Between a flowmeter's steel stem and its aluminium head we need a cup that joins the two and keeps rain out.

Heights are from the stem's shoulder, 23 mm across, on which your part sits.
- Stem: 19.9 mm spigot, 4 mm long, to be welded.
- Head: its flat pad, 67 mm across, rests at 18 mm. Below the pad its spigot is 55.9 mm across for 8 mm, then steps down to 53.9 mm and ends at 4.3 mm.
- The spigot carries an O-ring of 2 mm cord in a 51 mm groove, centred at 6.8 mm.
- A second O-ring, 67 x 1.5 mm, lies round the pad and needs a flat face under it.
- Four conical seats for M5 cone-point screws are sunk in the spigot at 13.7 mm, at 25, 115, 205 and 295 degrees.

The head must not rock or turn, as that would twist the wires inside. Outdoors, -40 to +60 °C, IP67; 3,000 a year.

Welding to a stainless stem and standing in the rain both point to 316L. All the fits share one axis, so the cup is turned and bored from bar in one chucking.

- The floor is 4 mm thick, level with the stem's end, so it can be welded from both sides.
- The lower bore is 54 mm. It squeezes the O-ring from 2 to 1.5 mm, or 25%.
- The upper bore is 56 mm. The O-ring, about 55 mm outside, passes the screw holes there without being cut, and a 2 mm cone then leads it into the seal bore.
- Four M5 holes lie at 13.5 mm, 0.2 mm lower than their seats. The cone points therefore pull the head down on the rim and lock it against turning.
- The wall at the screws is 8 mm thick, ten turns of thread.
- The outside is 72 mm, which leaves the rim flat under the whole outer O-ring.

The part in CadQuery (millimetres):

```python
"""Neck adapter."""

import cadquery as cq

LEAD_IN = 2  # length of the cone that takes the spigot's O-ring in
ADAPTER_R = 36
ADAPTER_H = 18
ADAPTER_FLOOR, ADAPTER_HOLE_R, NECK_R = 4, 10, 27
REGISTER_R, REGISTER_DEPTH = 28, 8.2  # wide enough for the O-ring to pass the screw holes
NECK_SCREW_D = 5
NECK_SCREW_DROP = 4.5
NECK_SCREW_ANGLES = range(25, 360, 90)
NECK_GROOVE_R = 25.5


ADAPTER_INSIDE = [(REGISTER_R + 0.5, ADAPTER_H), (REGISTER_R, ADAPTER_H - 0.5), (REGISTER_R, ADAPTER_H - REGISTER_DEPTH),
                  (NECK_R, ADAPTER_H - REGISTER_DEPTH - LEAD_IN), (NECK_R, ADAPTER_FLOOR), (ADAPTER_HOLE_R, ADAPTER_FLOOR)]


adapter = (
    cq.Workplane("XZ")
    .polyline([*ADAPTER_INSIDE, (ADAPTER_HOLE_R, 0.3), (ADAPTER_HOLE_R + 0.3, 0), (ADAPTER_R, 0), (ADAPTER_R, ADAPTER_H)])
    .close()
    .revolve(360, (0, 0, 0), (0, 1, 0))
    .edges(cq.selectors.RadiusNthSelector(-1))
    .chamfer(0.5)
)

screw_hole = (
    cq.Workplane("YZ", origin=(NECK_GROOVE_R, 0, ADAPTER_H - NECK_SCREW_DROP))
    .circle(NECK_SCREW_D / 2)
    .extrude(ADAPTER_R - NECK_GROOVE_R + 1)
)
for angle in NECK_SCREW_ANGLES:
    adapter = adapter.cut(screw_hole.rotate((0, 0, 0), (0, 0, 1), angle))

result = adapter
```
